On the deck over a microplate reader's dark chamber, this part keeps light out round a moving read head and holds the fixed lens and fibre for absorbance. From the head's axis on the deck, with y to the rear, the head's 16 mm barrel moves in an 18 mm hole, and its body sweeps x = ±16 behind y = -12, down to z = 5; neighbours stand at x = -19 and y = -34. The absorbance axis is at (24, -24), where a lens tube with a 6 mm long M12 x 1 spigot comes up through the deck to a shoulder at z = 0 and a 6 mm fibre ferrule must end at z = 11; the fibre is clipped at z = 35 and steadied by a 3 mm pin at (28.5, -19.5), the deck offers 3 mm dowels at (-7, -27) and (27, 13) and M3 threads at (27, 6) and (27, 20), and 1,200 are needed a year.

Both jobs lie within 34 mm of each other, so one milled piece of 6061 does them, and one pair of dowels places both axes. Two round holes, 3.04 mm wide and 52.5 mm apart, would take up only about 0.03 mm of difference between deck and base, and beyond that the base wouldn't drop on. So the hole at (27, 13) is a slot 3.04 mm wide and 4 mm long that points at the other hole, and takes up about 0.5 mm either way. It is anodised black against stray light.

The plate is 4 mm thick and passes 1 mm under the head at its lowest. Its 17.2 mm bore leaves 0.6 mm round the barrel, where the deck's own hole leaves 1 mm. A closer bore would risk rubbing on a barrel that hangs from its own guide.

For absorbance a block rises to 20 mm. The lens tube screws in from below, the ferrule drops in from above on to a ledge at 11 mm, and a set screw from the right holds it. The block ends at y = -15, 3 mm in front of the head's body.

A post on the block reaches 40 mm and takes the fibre clip's screw at 35 mm, so a sideways tug on the fibre goes into the post before it reaches the ferrule. A pull along the fibre does not: the clip's eye is 5.4 mm wide and the fibre 5 mm, so it slips through to the ferrule and its set screw. A wrap of tape 0.25 mm thick round the fibre must fill the eye; the model still lacks this wrap. The pin has a seat 8 mm deep.

The part in FreeCAD (millimetres):

```python
"""Optics base."""

import FreeCAD as App
import Part
from FreeCAD import Vector

UP = Vector(0, 0, 1)
DOWN = Vector(0, 0, -1)
RIGHT = Vector(1, 0, 0)
FRONT = Vector(0, -1, 0)
PITCH = {3: 0.5, 4: 0.7, 5: 0.8, 6: 1, 12: 1}
CLEAR = {3: 3.4, 4: 4.5, 6: 6.6}
DOWEL_D = 3
DOWEL_FREE = 3.04
DOWEL_SLOT = 4
ABSORBANCE = (24, -24)
BASE_DOWELS = [(-7, -27), (27, 13)]
BASE_T = 4
BASE_SCREWS = [(27, 6), (27, 20)]
BASE_TIER = 20
CLIP_AT = (11, 35)
STAY_AT = (28.5, -19.5)
STAY_SEAT = 8
SNOUT_D = 16
COLLAR_PLAY = 0.6
FERRULE_D = 6
FERRULE_L = 10


def on(z, points):
    """A pattern on a level face."""
    return [Vector(x, y, z) for x, y in points]


def pad(x, y, z, r):
    """A rectangle between bounds with corners of radius r, extruded from z[0] to z[1]."""
    height = z[1] - z[0]
    box = Part.makeBox(x[1] - x[0], y[1] - y[0], height, Vector(x[0], y[0], z[0]))
    return box.makeFillet(r, [e for e in box.Edges if e.BoundBox.ZLength > height / 2])


def span(width, middle=0):
    return middle - width / 2, middle + width / 2


def drill(points, way, d, depth):
    """Holes into a face that looks toward way."""
    return [Part.makeCylinder(d / 2, depth, p, way * -1) for p in points]


def tap(points, way, d, depth):
    """Blind threads, with the core hole running on below them."""
    return drill(points, way, d, depth) + drill(points, way, d - PITCH[d], depth + 3 * PITCH[d])


def dowel_seats(points, depth):
    """Seats for two dowels in a level face: the second is a slot that points at the first, and takes up the scatter of their distance."""
    first, second = points
    along = (second - first).normalize()
    across = UP.cross(along) * (DOWEL_FREE / 2)
    run, end = along * ((DOWEL_SLOT - DOWEL_FREE) / 2), along * (DOWEL_SLOT / 2)
    a, b, c, d = second + run + across, second - run + across, second - run - across, second + run - across
    outline = Part.Wire([Part.makeLine(a, b), Part.Arc(b, second - end, c).toShape(),
                         Part.makeLine(c, d), Part.Arc(d, second + end, a).toShape()])
    return drill([first], UP, DOWEL_FREE, depth) + [Part.Face(outline).extrude(DOWN * depth)]


def ferrule_seat(point, way, side, reach):
    """A seat for a fibre ferrule, with the thread for its set screw."""
    seat = drill([point], way, FERRULE_D + 0.1, FERRULE_L)
    return seat + [Part.makeCylinder(3 / 2, reach, point - way * (FERRULE_L / 2), side)]


def make_optics_base():
    """Light collar round the top head, and the fixed mount of the absorbance lens and fibre."""
    x, y = ABSORBANCE
    base = pad((-13, x + 9), (y - 9, 26), (0, BASE_T), 6)
    base = base.multiFuse([
        pad((CLIP_AT[0] - 6, x + 9), span(18, y), (BASE_T, BASE_TIER), 6),
        pad(span(10, CLIP_AT[0]), (y + 0.5, y + 6.5), (BASE_TIER, CLIP_AT[1] + 5), 1),
    ]).removeSplitter()

    holes = drill([Vector(0, 0, BASE_T)], UP, SNOUT_D + 2 * COLLAR_PLAY, BASE_T)
    holes += dowel_seats(on(BASE_T, BASE_DOWELS), BASE_T)
    holes += drill(on(BASE_TIER, [STAY_AT]), UP, DOWEL_D + 0.1, STAY_SEAT)
    holes += tap([Vector(x, y, 0)], DOWN, 12, 7)
    holes += drill([Vector(x, y, BASE_TIER)], UP, 5, BASE_TIER)
    holes += ferrule_seat(Vector(x, y, BASE_TIER + 1), UP, RIGHT, 9)
    holes += drill([Vector(CLIP_AT[0], y + 0.5, CLIP_AT[1])], FRONT, 3, 6)
    holes += drill(on(BASE_T, BASE_SCREWS), UP, CLEAR[3], BASE_T)
    for hole in holes:
        base = base.cut(hole)
    return base.removeSplitter()


result = make_optics_base()
Part.show(result)
```
